In a screw jack this wheel turns the ball nut with 832 N·m and carries it against a push of 147 kN. Heights are from the thrust shoulder, which rests on a tapered bearing of 65 mm bore and 34 mm width below. The worm's axis is at 23, and 60 mm from the wheel's axis. The worm is right-handed with two starts, 31.416 mm lead, 48 mm tips, a 26 mm root and 20° flanks; the ratio is 8:1, with 0.2 mm backlash. The nut's spigot, 80.05 mm across and 20 mm long, ends at 61. Above it the nut is 100 mm across, with two opposite slots 24.05 mm wide from 77 to 97, cut to 38 mm from the axis. A 55.4 mm stop on the screw must pass through the middle. The well around the wheel is 116 mm wide and greased. Load shifts the wheel along its axis by about half a millimetre. Quantity: 300 a year.

Two starts at 8:1 mean 16 teeth. The wheel is of nickel-aluminium bronze, and cast tube suits the 56 mm bore, which passes the stop with 0.3 mm to spare each side. The blank is turned and the gaps are milled one by one.

The outside is 96 mm, throated to follow the worm at 1 mm clearance. The gaps follow a worm 3 mm oversize; this crowns the teeth, so the axial shift does not jam them. The gaps run out before each end, which leaves the thrust shoulder whole.

The nut stands on a floor at 61, and the hub's rim stays 0.5 mm short of the nut's shoulder so that the floor takes the push. Two dogs, 24 mm wide and 12 high, fit the slots' width and drive the nut either way.

The teeth are the weak point: 832 / 0.040 = 21 kN gives an estimated 190 MPa of compression at their roots. Phosphor bronze runs well on a hardened worm but yields at about 150, which the teeth would reach at 116 kN. The nickel-aluminium bronze is therefore cast to a yield of at least 250 MPa, of which 190 is 76%. It scuffs more easily, so the worm's designer is asked to harden the threads and polish them to Ra 0.4 µm, and the greased pair still has to be tried at full load and speed.

The part in CadQuery (millimetres):

```python
"""Worm wheel, of nickel-aluminium bronze cast to a yield of at least 250 MPa. z = 0 is the thrust shoulder; a gap faces +Y at the worm's height, and the dogs stand on the X axis."""

import math
import cadquery as cq

CENTRES, WORM_Z = 60, 67
MAIN_PRESS = 0.05
EDGE = 1  # lead-in chamfers
MAIN_BORE = 65
MAIN_T = 34
MAIN_B = 34
SEAT_Z = 10
STARTS, TEETH, MODULE, PRESSURE_ANGLE, BACKLASH = 2, 16, 5, 20, 0.2  # in the worm's axial section
WORM_PITCH_D = 38
TIP_CLEARANCE = 1
HOB_OVERSIZE = 3  # over the worm's diameter: it crowns the teeth, so that they keep their backlash as the load shifts the wheel in its bearings
WHEEL_PITCH_D, WORM_LEAD = TEETH * MODULE, round(STARTS * math.pi * MODULE, 3)
WORM_D, WORM_ROOT = WORM_PITCH_D + 2 * MODULE, WORM_PITCH_D - 2 * (MODULE + TIP_CLEARANCE)
WHEEL_D, THROAT_R = 96, WORM_ROOT / 2 + TIP_CLEARANCE
WHEEL_Z = SEAT_Z + MAIN_T
MESH_Z = WORM_Z - WHEEL_Z
WHEEL_BORE, HUB_D, HUB_Z, HUB_FLOOR = 56, 100, 48, 61  # the nut's end stands on the hub's floor
REGISTER_D, REGISTER_L, HUB_GAP = 80, 20, 0.5  # the nut is pressed into the hub, which centres it
DOG_W, DOG_H = 24, 12  # two dogs on the hub drive the nut either way, with 95 MPa on their flanks at full load


def half_section(points):
    """A turned piece's half section through (diameter, z) points."""
    return cq.Workplane("XZ").polyline([(d / 2, z) for d, z in points]).close()


WORM_FLANK = math.tan(math.radians(PRESSURE_ANGLE))


def worm_gap(d):
    """The width of the gap between two threads of the worm, at a diameter."""
    return WORM_LEAD / STARTS / 2 + (d - WORM_PITCH_D) * WORM_FLANK


def hob_profile():
    """One side of a thread of the worm, further out by the oversize, thicker by the backlash and with a full round tip: (radius, half thickness, lean of the face) from the tip inward."""
    lean = math.radians(PRESSURE_ANGLE)
    half = lambda r: (WORM_LEAD / STARTS - worm_gap(2 * r) + BACKLASH) / 2
    nose = half(WORM_D / 2) / math.cos(lean)
    leans = [math.pi / 2 - (math.pi / 2 - lean) * k / 100 for k in range(100)]
    radii = [WORM_D / 2 - k / 50 for k in range(100 * (MODULE + TIP_CLEARANCE))]
    thread = [(WORM_D / 2 + nose * (math.sin(a) - math.sin(lean)), nose * math.cos(a), a) for a in leans] + [(r, half(r), lean) for r in radii]
    return [(r + HOB_OVERSIZE / 2, *rest) for r, *rest in thread]


def generated(r, half, lean, z, side):
    """Where a point of the hob's profile touches the wheel, z from the worm's axis: there, its normal passes through the pitch line."""
    pitch_r, rise = WHEEL_PITCH_D / 2, WORM_LEAD / 2 / math.pi * (1 + HOB_OVERSIZE / WORM_PITCH_D)  # the hob has the worm's lead angle
    round_worm = math.asin(-z / r)
    y = CENTRES + HOB_OVERSIZE / 2 - r * math.cos(round_worm)
    x = (pitch_r - y) / (side * math.tan(lean) * math.cos(round_worm) - rise * z / r**2)
    rolled = (x - side * half - rise * round_worm) / pitch_r
    return x * math.cos(rolled) - y * math.sin(rolled), x * math.sin(rolled) + y * math.cos(rolled), z


def gap_flank(z, side):
    """One side of a gap at a height, from its floor to just outside the wheel."""
    points = []
    for point in hob_profile():
        x, y, _ = generated(*point, z, side)
        if math.hypot(x, y) >= WHEEL_D / 2 + 2:
            break
        points.append((x, y, z))
    return points


def part_way(points, share):
    """The point that lies a share of the way along a row of points."""
    run = [0]
    for start, end in zip(points, points[1:]):
        run.append(run[-1] + math.dist(start, end))
    k = next(k for k in range(1, len(run)) if run[k] >= share * run[-1])
    start, end = cq.Vector(points[k - 1]), cq.Vector(points[k])
    return start + (end - start) * ((share * run[-1] - run[k - 1]) / (run[k] - run[k - 1]))


def tooth_gap():
    """One gap of the wheel, about +Y: what a thread of the hob sweeps as the two roll together. It runs out at both ends, so that the teeth stand between two whole rims."""
    sections = []
    for k in range(-12, 13):
        z = (MESH_Z + EDGE) * math.sin(k / 12) / math.sin(1)
        flanks = [gap_flank(z, side) for side in (-1, 1)]
        points = [part_way(flanks[n > 0], abs(n / 12) ** 1.3) for n in range(-12, 13)]
        sections.append(cq.Wire.assembleEdges([cq.Edge.makeSpline(points, parameters=list(range(len(points)))), cq.Edge.makeLine(points[-1], points[0])]))
    return cq.Solid.makeLoft(sections)


MAIN_JOURNAL, JOURNAL_L = MAIN_BORE + MAIN_PRESS, MAIN_B - 1
HUB_TOP = HUB_FLOOR + REGISTER_L - HUB_GAP
DOG_TOP = HUB_TOP + DOG_H
WHEEL_LOWER = [(MAIN_JOURNAL - 2 * EDGE, -JOURNAL_L), (MAIN_JOURNAL, EDGE - JOURNAL_L), (MAIN_JOURNAL, 0), (WHEEL_D - 2 * EDGE, 0), (WHEEL_D, EDGE), (WHEEL_D, HUB_Z), (HUB_D, HUB_Z + 2)]
WHEEL_UPPER = [(HUB_D - 2 * EDGE, DOG_TOP), (HUB_D, DOG_TOP - EDGE)]
WHEEL_INSIDE = [(WHEEL_BORE + 2 * EDGE, -JOURNAL_L), (WHEEL_BORE, EDGE - JOURNAL_L), (WHEEL_BORE, HUB_FLOOR)]
WHEEL_REGISTER = [(REGISTER_D + 3 * EDGE, DOG_TOP), (REGISTER_D + EDGE, DOG_TOP - EDGE), (REGISTER_D + EDGE, HUB_TOP - 0.5), (REGISTER_D, HUB_TOP - 1.5), (REGISTER_D, HUB_FLOOR)]

beside_dogs = (
    cq.Workplane("XY", origin=(0, 0, HUB_TOP))
    .pushPoints([(0, -(DOG_W + HUB_D) / 2), (0, (DOG_W + HUB_D) / 2)])
    .rect(2 * HUB_D, HUB_D)
    .extrude(DOG_H)
)
wheel = (
    half_section(WHEEL_INSIDE + WHEEL_REGISTER[::-1] + WHEEL_UPPER + WHEEL_LOWER[::-1])
    .revolve(360, (0, 0, 0), (0, 1, 0))
    .cut(beside_dogs)
    .cut(cq.Workplane(obj=cq.Solid.makeTorus(CENTRES, THROAT_R, cq.Vector(0, 0, MESH_Z), cq.Vector(0, 0, 1))))
)
gap = tooth_gap()
for tooth in range(TEETH):
    wheel = wheel.cut(cq.Workplane(obj=gap.moved(cq.Location((0, 0, MESH_Z), (0, 0, 1), tooth * 360 / TEETH))))

result = wheel
```
